When a drone is lost in long grass, a 9 mm round buzzer calls the pilot, so it must stay in place through a crash and be heard from below. Its seat goes on a flat floor between two upright posts, 5 mm in diameter and 22.8 mm apart, with a 3.2 mm sound hole in the floor midway. Above it, each post carries a side panel's clip, which snaps on from the side and begins 2 mm above the floor, and then a sleeve of the receiver bay. A top plate closes the row 22 mm above the floor, and the whole row has to be kept from rattling. The buzzer itself weighs next to nothing. 3,000 a year, used in dry weather.

One soft part can hold the buzzer and take up the play on the posts, so this is a TPU moulding. A strap 7.2 mm wide slips over both posts through 5.2 mm holes. It is 2.3 mm thick where there is 2 mm of room, so it is squeezed by 0.3 mm and keeps the parts above it tight.

In the middle stands a cup 6 mm high with walls of about 1.2 mm. Its bore tapers from 8.8 mm at the mouth to 8.6 at the bottom, so it stretches over the 9 mm buzzer and grips it without glue. A 3 mm port in the cup's floor lies over the sound hole. The underside is flat, which suits the floor and lets one half of the mould be a plain face.

The part in CadQuery (millimetres):

```python
"""Buzzer holder. Its strap is squeezed on the two posts, and keeps the panels' clips and the bay's sleeves tight under the top plate."""

from math import radians, tan
import cadquery as cq

FOOT_H = 10
ARM_T = 6
PLATE_T = 3
POST_H = 22
Z_ARM = FOOT_H
Z_MIDDLE = Z_ARM + ARM_T
Z_FLOOR = Z_MIDDLE + PLATE_T
Z_TOP = Z_FLOOR + POST_H
DRAFT = 1
POST_X = 11.4
CLIP_W = 7.2
CLIP_BORE = 5.2
CLIP_H = 3
CLIP_Z = (Z_TOP - CLIP_H, 28.5, 21)
BUZZER_D, BUZZER_WALL, BUZZER_H, BUZZER_T = 8.8, 1.2, 6, CLIP_Z[2] - Z_FLOOR + 0.3  # soft cup that grips a 9 mm buzzer


def lean(height, angle=DRAFT):
    return height * tan(radians(angle))


outer = BUZZER_D / 2 + BUZZER_WALL
strap = (
    cq.Workplane("XY")
    .slot2D(2 * POST_X + CLIP_W, CLIP_W)
    .pushPoints([(-POST_X, 0), (POST_X, 0)])
    .circle(CLIP_BORE / 2)
    .extrude(BUZZER_T)
)
cup = (
    cq.Workplane("XZ")
    .polyline([(0, 0), (outer + lean(BUZZER_H), 0), (outer, BUZZER_H), (0, BUZZER_H)])
    .close()
    .revolve(360, (0, 0), (0, 1))
)
pocket = (
    cq.Workplane("XZ", origin=(0, 0, BUZZER_WALL))
    .polyline([(0, 0), (BUZZER_D / 2 - lean(BUZZER_H), 0), (BUZZER_D / 2, BUZZER_H), (0, BUZZER_H)])
    .close()
    .revolve(360, (0, 0), (0, 1))
)
port = cq.Workplane("XY").circle(1.5).extrude(BUZZER_H)  # sound port

result = strap.union(cup).cut(pocket).cut(port)
```
